One spindle links a pipette's button, volume screw, counter and piston. Measure z up from its lower end.

Below, the piston's stub, Ø5.6 x 4, stands loosely in it, and the piston's Ø11.8 flange below the stub pushes up on the spindle's end with at most 8 N. A counter drum with a 2.6 mm web, its hole Ø8.7 with two opposed slots 2.5 wide and 10.3 across, must turn with it. In use the web lies anywhere from z 4.2 to 26.1.

An acetal nut, 8 long, thread Ø8 x 1.5, is held from turning. The spindle screws through it for 14.1 mm. At one end of the setting the nut's lower face, at z 29.2, must meet a firm stop. At the other end the knob stops the nut. The knob sits at z 51.3 on a drive 8 mm deep and is held by a 2.2 mm tapping screw that reaches 7 mm in. The user may twist with 50 N mm. Around the lower part the room is Ø12.4. We need 50,000 a year.

The thread sets the volume, so I want a stiff plastic that isn't acetal against the acetal nut: PBT with 30% glass, moulded. Side jaws form the outside and a core pin enters each end.

The lower part is Ø8.4 with two splines 2.4 wide, which leaves 0.05 a side in the drum's slots. They run at full width from z 3 up to the stop, so the web is always on them, and they are pointed below to find the slots. A Ø11 collar, 1.5 thick, ends at z 29.2 and stops the nut.

The thread runs for 20 mm, from z 31.3 to 51.3. Even against the collar the nut keeps 5.9 mm of it, nearly four turns. Above it, a Ø6 key with flats 5 apart drives the knob and holds the screw's pilot hole.

The bore from below is 5.9 wide at its mouth, for the stub. It steps down under the thread, which keeps the walls even, and stops 2 mm short of the pilot hole.

CAD program (build123d, mm):

```python
"""Shaft."""

from math import radians, tan
from build123d import *

DRAFT = 0.6
SLOPE = tan(radians(DRAFT))
LEAST = 100
SET = 500
MOST = 1000
OVERRUN = 20
PER_TURN = 100
PITCH = 1.5
THREAD_D = 8
THREAD_L = 20
STROKE, RISE, SINK = (ul / PER_TURN * PITCH for ul in (SET, MOST + OVERRUN - SET, SET - LEAST + OVERRUN))
SHOULDER_Z = 85.5
NUT_H = 8
KNOB_Z = SHOULDER_Z + SINK
KEY_D = 6
KEY_AF = 5
KEY_H = 8
SCREW_D = 2.2
SHAFT_Z, SHAFT_D, SPLINE_D, SPLINE_W, STOP_D, STOP_T = 40.5, 8.4, 10, 2.4, 11, 1.5
SPLINE_TOP = SHOULDER_Z - NUT_H - RISE
STUB_D = 5.6
STUB_H = 4
UP = (Align.CENTER, Align.CENTER, Align.MIN)


def section(*points):
    """A closed outline in the XZ plane, to revolve or extrude."""
    with BuildSketch(Plane.XZ) as sketch:
        Polygon(*points, align=None)
    return sketch.sketch


def shaft_rooms():  # screw hole from above, piston socket and coring from below
    step, top = SPLINE_TOP - SHAFT_Z - 2, KNOB_Z + KEY_H - SHAFT_Z
    r, web = STUB_D / 2 + 0.1, top - KEY_H - 2
    with BuildPart() as pilot:
        with Locations((0, 0, top - KEY_H)):
            Cone(0.4 * SCREW_D - KEY_H * SLOPE / 2, 0.4 * SCREW_D + KEY_H * SLOPE / 2, KEY_H, align=UP)
    with BuildPart() as hollow:
        revolve(section((0, 0), (r + STUB_H * SLOPE, 0), (r - (step - STUB_H) * SLOPE, step), (1.9, step + 1), (1.6, web), (0, web)), Axis.Z)
    return pilot.part, hollow.part


def key_plan(grow, z):
    with BuildSketch(Plane.XY.offset(z)) as plan:
        Circle(KEY_D / 2 + grow)
        Rectangle(2 * KEY_D, KEY_AF + 2 * grow, mode=Mode.INTERSECT)
    return plan.sketch


spline_h, thread_top, side = SPLINE_TOP - SHAFT_Z, KNOB_Z - SHAFT_Z, SPLINE_W / 2
with BuildPart() as shaft:
    Cylinder(SHAFT_D / 2, spline_h, align=UP)
    chamfer(shaft.edges().sort_by(Axis.Z)[0], 0.7)
    with BuildSketch(Plane.YZ):  # two splines, pointed to find the drum's slots
        Polygon((0.3, 1), (side, 3), (side, spline_h), (-side, spline_h), (-side, 3), (-0.3, 1), align=None)
    extrude(amount=SPLINE_D / 2, both=True)
    with Locations((0, 0, spline_h - STOP_T)):  # collar: meets the nut at the top of the screw's travel
        Cylinder(STOP_D / 2, STOP_T, align=UP)
    Cylinder(THREAD_D / 2 - 0.65 * PITCH, thread_top, align=UP)  # the thread runs out over the collar
    with Locations((0, 0, thread_top - THREAD_L)):
        Cylinder(THREAD_D / 2, THREAD_L, align=UP)
    extrude(key_plan(0, thread_top), KEY_H, taper=DRAFT)
    add(shaft_rooms(), mode=Mode.SUBTRACT)

result = shaft.part
```
